Gripper fingers are changed often and must return to the same place on their jaws, so a small locating piece sits round each finger screw and takes the side load, about 150 N. The steel jaw offers a seat 5.98 mm in diameter and 2.5 mm deep above an M4 thread, the finger has a 6 H7 seat at least 3 mm deep on the same axis, and the M4 screw passes through both. Coolant reaches the joint, and 3,600 pieces are needed a year.

The piece has to stay in the jaw, release the finger and leave room for the screw. A plain tube does all three, turned from free-machining 303 stainless steel because coolant gets in.

At 6 mm outside it is a light press in the 5.98 mm jaw seat and slides into the finger's H7 seat. Both fits need the outside held to h6, 5.992 to 6.000 mm: that leaves 0.012 to 0.020 mm of press in the jaw and 0 to 0.020 mm of play in the finger. The 4.2 mm bore clears the M4 screw, so the sleeve locates and the screw only clamps.

It is 5 mm long: 2.5 mm in the jaw and 2.5 mm in the finger. Less its 0.3 mm end chamfer, the finger bears on 2.2 mm, and 150 / (6 × 2.2) = 11 MPa is light. Chamfers at both ends mean it can go in either way round.

CAD program (CadQuery, mm):

```python
"""Centring sleeve."""

import cadquery as cq

LEAD_IN = 0.3  # chamfer of the outer edge at each end
SLEEVE_D, SLEEVE_BORE, SLEEVE_H = 6, 4.2, 5  # the fingers have 6 H7 seats


result = (
    cq.Workplane("XY")
    .circle(SLEEVE_D / 2)
    .extrude(SLEEVE_H)
    .edges("%CIRCLE")
    .chamfer(LEAD_IN)
    .faces(">Z")
    .workplane()
    .hole(SLEEVE_BORE)
)
```
